Needed: the piston of a 50 mm air cylinder with a 20.5 mm stroke. Take its underside as zero.

The rod seats at 21 mm. It has an 11.97 mm pilot 2.5 mm long and an M10 × 1.25 stud reaching down to 1.5 mm, tightened to 10 N m. The piston has to be held for that.

A return spring, 28.5 mm outside and 24.5 mm inside, pushes up with 90 N and must bear at 16 mm. A seal of 50 × 42 × 2.8 mm runs in the bore. Two snap-on bumper rings, 3.5 mm high, must stand 1 mm proud: the lower is 31 to 40 mm across with a 41.2 mm outer lip, the upper 30 to 40 mm with a 28.8 mm inner lip. Both lips are 1.1 mm high.

With the piston down, air arrives from the side between 0.2 and 3.8 mm. Pressure reaches 1.0 MPa, proof 1.5. The rod's lean shifts the piston by up to 0.24 mm. Make 6,000 a year.

Nearly everything here is round about one axis, so it is turned from 6061-T6 bar, which also keeps the moving mass low. Seal groove, rod seat and thread are cut in one chucking to stay true to each other.

The running diameter is 49.5 mm. Its 0.25 mm of clearance a side just covers the 0.24 mm of lean, so the metal stays off the bore. The lowest 4.5 mm is cut to 46 mm, which keeps the air inlet open when the piston is down.

The spring's pocket is a ring between 20 and 30 mm across. Its outer wall centres the spring, and the boss left inside has 5 mm of wall round the M10 thread, which engages over about 13 mm.

Seats 2.5 mm deep leave the bumpers 1 mm proud, and undercuts 0.6 mm deep hold their lips. Two 3 mm holes, 36 mm apart, take a pin spanner; at 10 N m each pin pushes with about 280 N.

The model, in FreeCAD:

```python
"""Piston."""

import math

import FreeCAD as App
import Part
from FreeCAD import Vector

bore_d = 50
edge_break = 0.3
lead_in = 0.5
drill_angle = 118
piston_d = bore_d - 0.5  # stays clear of the bore when the rod leans in its bush
piston_h = 21
skirt_d = 46  # passes air from the lower port
skirt_h = 4.5
hub_d = 30
recess_d = 40
bumper_seat = 2.5
undercut = 0.6
undercut_w = 1.3
piston_groove_d = 42
piston_groove_w = 3.2
piston_groove_z = 11.5
spring_boss_d = 20
spring_groove_d = 30  # centres the spring
spring_groove_top = 16
piston_seat_d = 12
piston_seat_l = 3
pin_hole_d = 3  # two, for the pin spanner that holds the piston while the rod is screwed in
pin_hole_depth = 4
pin_hole_pitch = 36
stud_d = 10  # M10x1.25


def half_section(*corners):
    """A face to revolve about Z, from (diameter, z) corners."""
    points = [Vector(d / 2, 0, z) for d, z in corners]
    return Part.Face(Part.makePolygon(points + points[:1]))


def groove_section(d0, d1, z0, z1):
    """A rectangular half section between two diameters and two heights."""
    return half_section((d0, z0), (d1, z0), (d1, z1), (d0, z1))


def revolve(section):
    """A full turn of a half section about Z."""
    return section.revolve(Vector(0, 0, 0), Vector(0, 0, 1), 360)


crown_z = piston_h - bumper_seat

# Skirt, running lands and hub
piston = revolve(half_section(
    (0, 0), (skirt_d - 2 * lead_in, 0), (skirt_d, lead_in), (skirt_d, skirt_h), (piston_d - 2 * lead_in, skirt_h),
    (piston_d, skirt_h + lead_in), (piston_d, crown_z - lead_in), (piston_d - 2 * lead_in, crown_z), (hub_d, crown_z),
    (hub_d, piston_h - lead_in), (hub_d - 2 * lead_in, piston_h), (0, piston_h)))
# Bumper recess, thread and the seat for the rod's pilot
piston = piston.cut(revolve(half_section(
    (0, 0), (recess_d + 2 * lead_in, 0), (recess_d, lead_in), (recess_d, bumper_seat), (stud_d + 2 * edge_break, bumper_seat),
    (stud_d, bumper_seat + edge_break), (stud_d, piston_h - piston_seat_l), (piston_seat_d, piston_h - piston_seat_l),
    (piston_seat_d, piston_h - lead_in), (piston_seat_d + 2 * lead_in, piston_h), (0, piston_h))))
# Spring pocket, round the threaded boss
piston = piston.cut(revolve(half_section(
    (spring_boss_d, bumper_seat + lead_in), (spring_boss_d - 2 * lead_in, bumper_seat), (spring_groove_d + 2 * lead_in, bumper_seat),
    (spring_groove_d, bumper_seat + lead_in), (spring_groove_d, spring_groove_top), (spring_boss_d, spring_groove_top))))
# Seal groove
piston = piston.cut(revolve(groove_section(
    piston_groove_d, bore_d, piston_groove_z - piston_groove_w / 2, piston_groove_z + piston_groove_w / 2)))
# Undercuts for the bumpers' lips
piston = piston.cut(revolve(groove_section(hub_d - 2 * undercut, bore_d, crown_z, crown_z + undercut_w)))
piston = piston.cut(revolve(groove_section(recess_d, recess_d + 2 * undercut, bumper_seat - undercut_w, bumper_seat)))
# Pin spanner holes in the recess
sink_r = pin_hole_d / 2 + edge_break
sink_h = sink_r / math.tan(math.radians(drill_angle / 2))
for x in (-pin_hole_pitch / 2, pin_hole_pitch / 2):
    base = Vector(x, 0, bumper_seat)
    piston = piston.cut(Part.makeCylinder(pin_hole_d / 2, pin_hole_depth, base))
    piston = piston.cut(Part.makeCone(sink_r, 0, sink_h, base))

result = piston.removeSplitter()
Part.show(result)
```
